A ceramic pump piston has to be fixed to a plastic slide so that it can be taken off with one key. The stem links them. Datum: the slide's front face, on which the piston's rear face must rest.

- Piston: a blind hole, 8.1 mm in diameter and 12 mm deep, in its dry end. Adhesive is allowed here.
- Slide: a blind bore, 8.0 mm in diameter and 13 mm deep.
- An M4 set screw enters the slide from the side, 6 mm behind the datum. It has a 90° cone with a 1 mm flat tip.
- Pushing loads pass straight from piston to slide. On the return stroke the stem pulls up to 45 N.
- The piston must sit without end play, as play would become a dosing error.
- 400 a year; traces of water and cleaning fluid.

The joint must pull the piston against the slide, so a plain flat for the screw will not do. The stem has a neck with 45° flanks, 1 mm deep, from 3.3 to 7.3 mm behind the datum. Its middle is at 5.3 mm and the screw is at 6 mm, so the cone bears on the rear flank and draws the stem inward until the piston seats. The tip stays 0.2 mm off the neck's floor.

It is turned from stainless 303 in one chucking, which keeps shank and neck in line. The shank is 7.96 mm: a sliding fit in the slide, and 0.07 mm of adhesive all round in the piston.

The stem goes 11.5 mm into the piston. The bond covers 288 mm², so 45 N gives 0.16 MPa. The neck, 5.96 mm thick, sees 1.6 MPa.

On the other side 12 mm enter the slide, so the end never bottoms. A 0.5 mm chamfer leads it in.

The part in CadQuery (millimetres):

```python
"""Piston stem."""

import cadquery as cq

SHANK_D = 8
SHANK_L = 12
STEM_IN = 11.5
SHANK_R, NECK_DEPTH, NECK = SHANK_D / 2 - 0.02, 1, (-7.3, -3.3)  # the set screw's cone bears on the neck's rear flank and draws the piston home
STEM_OUTLINE = [(SHANK_R - 0.5, -SHANK_L), (SHANK_R, 0.5 - SHANK_L), (SHANK_R, NECK[0]), (SHANK_R - NECK_DEPTH, NECK[0] + NECK_DEPTH),
                (SHANK_R - NECK_DEPTH, NECK[1] - NECK_DEPTH), (SHANK_R, NECK[1])]


def turned(*points):
    """A round body from its (radius, z) outline."""
    return cq.Workplane("XZ").polyline(points).close().revolve(360, (0, 0), (0, 1))


result = turned((0, -SHANK_L), *STEM_OUTLINE, (SHANK_R, STEM_IN), (0, STEM_IN))
```
